A piston slides along a fixed steel key, which stops it from turning. This is the wearing piece between them. Two sizes of cylinder share it, one in each: 1,200 a year. Heights are from the floor of its pocket.

- Pocket in the aluminium piston: 30 x 9 mm with round ends, 4.4 mm deep.
- Key: 5 mm wide, running lengthwise over the pocket's middle, with its inner face 2 mm above the floor. Its end is pointed, 3 mm wide.
- Side force: about 60 N in steady work at up to 250 mm/s; at rest, when a fitting is tightened on the rod with 50 N m, 3,570 N in the smaller cylinder (14 mm from its axis) and 2,780 N in the larger (18 mm).
- The key enters blind from one end at assembly.
- Greased through the piston.

The 3,570 N at rest rules out plastic, and steel on steel would score, so it is phosphor bronze.

The outline is 29.96 x 8.96 mm with round ends, so a cutter can make both shoe and pocket. Retaining compound fills the small gap, and the pocket's walls carry the force.

A slot 5.04 mm wide leaves walls of about 2 mm. Its floor is 1.4 mm thick and stays 0.6 mm clear of the key, so only the flanks touch. At 4 mm high, the shoe covers 2 mm of the key along 26 mm: 52 mm² a side. That gives 69 MPa when a fitting is tightened in the smaller cylinder, 53 MPa in the larger, and just over 1 MPa in work.

Beyond those 26 mm the slot flares, by about 0.3 mm a side where its walls run out, to help the key's point in. Outline and slot are milled in one set-up; then the back is faced.

The model, in CadQuery:

```python
"""Guide shoe. Greased bronze, 52 mm2 a flank. It takes the piston's side force to the key: 1.2 MPa at 60 N in work, and 69 MPa at 3,570 N when a fitting is tightened on the smaller cylinder's rod."""

import cadquery as cq

KEY_WIDE = 5
SHOE_UNDER = 0.6
SHOE_LONG = 30
SHOE_WIDE = 9
SHOE_HIGH = 4
SHOE_FLOOR = 2
SHOE_PLAY = 0.04
SHOE_FLANK, SHOE_FLARE = 26, 0.7


def shoe_flank():
    """One side of the shoe's slot, flared at both ends."""
    half = (KEY_WIDE + SHOE_PLAY) / 2
    return [(-SHOE_LONG / 2, half + SHOE_FLARE), (-SHOE_FLANK / 2, half), (SHOE_FLANK / 2, half), (SHOE_LONG / 2, half + SHOE_FLARE)]


slot = (
    cq.Workplane("XY")
    .workplane(offset=SHOE_FLOOR - SHOE_UNDER)
    .polyline([(x, -y) for x, y in shoe_flank()] + shoe_flank()[::-1])
    .close()
    .extrude(SHOE_HIGH)
)

shoe = (
    cq.Workplane("XY")
    .slot2D(SHOE_LONG - SHOE_PLAY, SHOE_WIDE - SHOE_PLAY)
    .extrude(SHOE_HIGH)
    .cut(slot)
)

result = shoe
```
